Datum: reel spindle's axis, seen from the front, y up.
- Holds the bearing housing of a reel spindle above and behind a head plate.
- The head plate is 12.7 mm thick, in front of this part. Its top edge is at y -198, and it has holes for M8 screws from the front at x -46 and -10, y -263 and -293.
- Housing: 76 mm across, behind this part, with four M5 threads on a 62 mm circle at 45 degrees. The 25 mm spindle passes forward.
- A stiffening rib, 12.7 mm wide and 50.8 mm deep, stands on the rear face at x -28 from y -46 to -308. It is held by M6 screws from behind at y -63, -139, -215 and -291.
- Load: a 15 kg roll centred 271 mm in front of the housing's face.
- 20 a year.

The roll's 150 N at 271 mm makes 41 N m, which tips the top of this part forward over the head plate's edge. Stiffness decides, since any tilt makes the web run off.

I mill it from 19 mm 6061 plate. Alone, over the 198 mm above the head plate, it would tilt about 2.5 mrad, more than 1 mm at the roll's far edge. The rib behind it makes the section about fifteen times stiffer if both act as one, so its four M6 threads go through the full thickness to tie both together.

The foot is 64 mm wide and covers both columns of M8 threads. The plate widens toward the spindle to 100 mm and so backs the whole housing. Away from the load the corners are cut off.

The spindle gets a 30 mm hole, 2.5 mm clear all round. The housing centres the spindle, so this hole needs no fit. Four clearance holes take the housing's screws from the front.

CAD program (CadQuery, mm):

```python
"""Unwind upright."""

import cadquery as cq

T19 = 19.05
CLEAR = {3: 3.4, 4: 4.5, 5: 5.5, 6: 6.6, 8: 9, 10: 11}
UNWIND_FEET = [(x, y) for x in (-46, -10) for y in (-293, -263)]
UPRIGHT_RIB = (-28, -177)
HOUSING_PCD = 62

plate = (
    cq.Workplane("XY")
    .polyline([(-60, -308), (4, -308), (4, -195), (40, -60), (40, 22), (22, 40), (-22, 40), (-60, 0)])
    .close()
    .extrude(T19)
    .edges("|Z")
    .fillet(8)
)

# Holes right through a plate, square to it.
plate = plate.faces(">Z").workplane(origin=(0, 0, 0)).hole(30)
plate = (
    plate.faces(">Z")
    .workplane(origin=(0, 0, 0))
    .polarArray(HOUSING_PCD / 2, 45, 360, 4)
    .hole(CLEAR[5])
)
plate = plate.faces(">Z").workplane(origin=(0, 0, 0)).pushPoints(UNWIND_FEET).hole(8)

# Tapped holes; at the plate's full thickness they go right through.
plate = (
    plate.faces(">Z")
    .workplane(origin=(*UPRIGHT_RIB, 0))
    .rarray(1, 76, 1, 4)
    .hole(6)
)

result = plate
```
